Design the shaft at a robot's elbow. Datum: the middle of the joint. The upper arm is an aluminium fork with 75 mm bores; its cheeks run from 80 to 135 mm on each side. The lower arm's eye turns between them on two 60 x 95 x 23 tapered roller bearings whose outer faces lie at ±60 mm. On the far side a cap's floor lies at 134 mm. On the near side the shaft goes on and carries a levelling link, on two 40 x 68 x 19 bearings centred at 235 mm, outer faces 22 mm to either side. Both bearing pairs are clamped by lock nuts, M55 x 2 and M35 x 1.5; the far one bears on a sleeve at 116 mm. The shaft stays still in the fork. Peak load is 73 kN at the elbow; the link adds 7 kN and tilts with 440 N m. 300 a year.

One shaft for both joints keeps the link's axis true to the elbow's. It is turned from 42CrMo4, tempered to 32 HRC, and the seats are ground.

From the far end come the M55 thread, a 60 mm seat up to a shoulder at 60 mm, and a 75 mm land in the near cheek. The far nut pulls sleeve, bearings and spacer against that shoulder. The shaft ends at 129 mm, 5 mm short of the cap.

A 124 mm flange, 14 mm thick, lies on the near cheek. Six sunk M8 screws hold it, so the shaft can neither turn nor creep.

Beyond it a 70 mm neck steps down to a 50 mm seal land, the 40 mm seat and the M35 thread.

At peak, half of 73 kN acts about 59 mm from the cheek's middle: 2,150 N m. The link's overhang can add (7 kN × 127.5 mm + 440 N m) × 156 / 215 = 970 N m at the near bearing, so the 60 mm part sees up to 3,120 N m, or 147 MPa. The steel yields above 700 MPa. The 40 mm seat sees (7 kN × 22 mm + 440 N m) / 6,280 mm³ = 95 MPa.

CAD program (FreeCAD, mm):

```python
"""Elbow shaft."""

import FreeCAD as App
import Part
from FreeCAD import Vector
from math import cos, radians, sin

LEAD = 0.8
SLIP = 0.03
EDGE = 0.5  # the rims of the screw head seats are broken by EDGE, turned corners by LEAD
SLIDING = 0.02
PITCH = {3: 0.5, 4: 0.7, 5: 0.8, 6: 1, 8: 1.25, 10: 1.5, 12: 1.75, 14: 1, 16: 2, 17: 1, 20: 2.5, 23: 1, 32: 1.5, 35: 1.5, 55: 2}
CLEAR = {3: 3.4, 4: 4.5, 5: 5.5, 6: 6.6, 8: 9, 10: 11, 12: 13.5, 16: 17.5, 20: 22}
SMALL = {"bore": 40, "land": 50, "inset": 13, "nut": 35, "nut_w": 8}  # 32008, seal 50 x 72 x 8, nut KM7
LARGE = {"bore": 60, "land": 75, "inset": 15, "nut": 55, "nut_w": 11}  # 32012, seal 75 x 100 x 10, nut KM11
EYE_HALF = 35
EYE_GAP = 3
CAP_SEAT = 20
LOWER_TIP = 75
ELBOW_FACE = 135
SHAFT_FLANGE_T = 14
ELBOW_FLANGE_D = 124
TRIANGLE_MID = 235


def polar(r, angle):
    return r * cos(radians(angle)), r * sin(radians(angle))


def ring_of(count, circle, first=0):
    return [polar(circle / 2, first + 360 * k / count) for k in range(count)]


def disc(d, z0, z1, bore):
    outer = Part.makeCylinder(d / 2, z1 - z0, Vector(0, 0, z0))
    return outer.cut(Part.makeCylinder(bore / 2, z1 - z0 + 2, Vector(0, 0, z0 - 1)))


CRANK_LUG = -EYE_HALF - EYE_GAP
ELBOW_SCREWS = ring_of(6, 102)


def half_section(start, steps):
    """The stepped half section of a turned piece, with every outer corner chamfered."""
    points = [Vector(0, 0, start)]
    begin = start
    for d, end in steps:
        points += [Vector(d / 2, 0, begin), Vector(d / 2, 0, end)]
        begin = end
    points.append(Vector(0, 0, begin))

    section = []
    for k, p in enumerate(points):
        back, on = points[k - 1] - p, points[(k + 1) % len(points)] - p
        c = min(LEAD, 0.4 * back.Length, 0.4 * on.Length)
        if p.x > 0 and on.cross(back).y < 0:
            section += [p + back * (c / back.Length), p + on * (c / on.Length)]
        else:
            section.append(p)
    return section


def nut_end(size, seat, way=1):
    """Relief and thread for a lock nut whose face lies at seat."""
    relief = sorted((seat - way * 5, seat - way))
    return (size["nut"] - 1.5 * PITCH[size["nut"]], *relief), (size["nut"], seat + way * (size["nut_w"] + 2), seat - way)


EYE_CONE = EYE_HALF - SMALL["inset"]


def nut_seat(face):
    return face - CAP_SEAT + 1


HUB_END = nut_end(SMALL, TRIANGLE_MID + EYE_CONE)
FORK_END = nut_end(LARGE, -nut_seat(ELBOW_FACE), -1)
TOP = ELBOW_FACE + SHAFT_FLANGE_T

steps = [
    (LARGE["nut"], FORK_END[0][2]),
    (LARGE["bore"] - SLIDING, LOWER_TIP - LARGE["inset"]),
    (LARGE["land"] - SLIP, ELBOW_FACE),
    (ELBOW_FLANGE_D, TOP),
    (70, TRIANGLE_MID + CRANK_LUG),
    (SMALL["land"], TRIANGLE_MID - EYE_CONE),
    (SMALL["bore"] - SLIDING, HUB_END[0][1]),
    (SMALL["nut"], HUB_END[1][1]),
]
section = half_section(FORK_END[1][1], steps)
profile = Part.Face(Part.makePolygon(section + section[:1]))
shaft = profile.revolve(Vector(0, 0, 0), Vector(0, 0, 1), 360)

for d, z0, z1 in (FORK_END[0], HUB_END[0]):
    shaft = shaft.cut(disc(d + 8, z0, z1, d))

head_d, head_depth = 14, 8.5
for x, y in ELBOW_SCREWS:
    head = Part.makeCylinder(head_d / 2, head_depth + 1, Vector(x, y, TOP - head_depth))
    lead = Part.makeCone(head_d / 2, head_d / 2 + EDGE, EDGE, Vector(x, y, TOP - EDGE))
    screw = Part.makeCylinder(CLEAR[8] / 2, SHAFT_FLANGE_T, Vector(x, y, ELBOW_FACE - 1))
    for tool in (head, lead, screw):
        shaft = shaft.cut(tool)

result = shaft.removeSplitter()
Part.show(result)
```
